- One of two blades on a rotor that turns clockwise seen from above, on a folding camera quadcopter.
- Each blade turns freely on a shoulder screw: shoulder 2.4 diameter × 4.1 long, head 4.2 diameter × 1.2 high. The screw seats on top of the motor, 5 mm from the motor's axis.
- Lift: 0.4 N per rotor in hover and about 0.75 N at most, at up to 9,400 rpm. Power in hover decides the flight time.
- For packing, the blade is swung back along its arm, where it has 65 mm from its pivot.
- It will hit walls and furniture, and should bend rather than break.
- Dry air, up to 40 °C.
- 800,000 a year.

Hover power falls as the swept circle grows, so the blade uses most of the room: its tip is 54.5 mm from the pivot, which gives a rotor of 119 mm.

PA6 is tough enough to bend in a knock, and moulding forms the twisted shape in one shot. The pitch falls from 23° near the root to 9° at the tip. From mid-span outward this is an advance of 54 to 60 mm per turn, so those sections work at similar angles. The chord reaches 16.7 mm, and the thickness falls from 1.8 to 0.75 mm.

At 9,400 rpm about 0.75 g, centred 27 mm from the motor's axis, pulls with 20 N. The root is a 6.2 mm boss, 5.4 mm high, which spreads this over the shoulder at about 2 MPa. Its bore is 2.55 mm, and the screw's head sinks into a recess. The seat under the head lies 0.15 mm below the shoulder's end, so a tight screw leaves the blade free to swing out.

The model, in CadQuery:

```python
"""Clockwise propeller blade."""

import math
import cadquery as cq

BLADE_ROOT_D = 6.2
BLADE_ROOT_H = 5.4
PIVOT_D = 2.4
PIVOT_H = 4.1
PIVOT_HEAD = 4.2
PIVOT_PLAY = 0.15
BLADE = [(1.6, 1.9, -1.9, 14, 3.7, 1.8), (4.5, 2.9, -3, 20, 3.5, 1.6), (8.5, 4.7, -5.4, 23, 3, 1.3), (13, 6.1, -7.8, 22, 2.5, 1.15), (19, 6.7, -9.1, 18.5, 2.3, 1.05), (26, 6.6, -9.2, 15.5, 2.3, 1),
         (33, 6.1, -8.4, 13.5, 2.3, 0.95), (40, 5.3, -7.1, 12, 2.3, 0.9), (46, 4.6, -5.7, 10.5, 2.3, 0.85), (50.5, 3.8, -4.1, 9.5, 2.3, 0.8), (54.5, 3, -2.3, 9, 2.3, 0.75)]  # from the pivot, leading and trailing edge, pitch, height, thickness
BLADE_EDGE = 0.55
BLADE_CAMBER = 0.05


def tan(degrees):
    return math.tan(math.radians(degrees))


def blade_point(row, share, lift):
    """A point of a blade's section, share of the way from trailing to leading edge, lift thicknesses over its camber line."""
    x, lead, trail, pitch, z, thick = row
    y, belly = trail + share * (lead - trail), 4 * share * (1 - share)
    return cq.Vector(x, y, z + (y - (lead + trail) / 2) * tan(pitch) + belly * BLADE_CAMBER * (lead - trail) + lift * (BLADE_EDGE + (thick - BLADE_EDGE) * belly * (0.6 + 0.8 * share)))


def blade_section(row):
    upper, lower = ([blade_point(row, k / 4, lift) for k in range(5)] for lift in (0.5, -0.5))
    steps = list(range(5))
    return cq.Wire.assembleEdges([
        cq.Edge.makeSpline(upper, parameters=steps),
        cq.Edge.makeLine(upper[-1], lower[-1]),
        cq.Edge.makeSpline(lower[::-1], parameters=steps),
        cq.Edge.makeLine(lower[0], upper[0]),
    ])


def make_anticlockwise_propeller_blade():
    r, waist = BLADE_ROOT_D / 2, BLADE[0][4] - 1
    root = (
        cq.Workplane("XZ")
        .polyline([(0, 0), (r - 0.04, 0), (r, waist), (r - 0.04, BLADE_ROOT_H), (0, BLADE_ROOT_H)])
        .close()
        .revolve(360, (0, 0), (0, 1))
        .faces(">Z").edges().fillet(0.3)
        .rotate((0, 0, 0), (0, 0, 1), 180)
    )
    blade = cq.Workplane(obj=cq.Solid.makeLoft([blade_section(row) for row in BLADE]))
    pivot = cq.Workplane("XY").circle((PIVOT_D + 0.15) / 2).extrude(PIVOT_H)
    head = (
        cq.Workplane("XY", origin=(0, 0, PIVOT_H - PIVOT_PLAY))
        .circle((PIVOT_HEAD + 0.25) / 2)
        .extrude(BLADE_ROOT_H - PIVOT_H + PIVOT_PLAY)
    )
    return blade.union(root).cut(pivot).cut(head)


result = make_anticlockwise_propeller_blade().mirror("XZ")
```
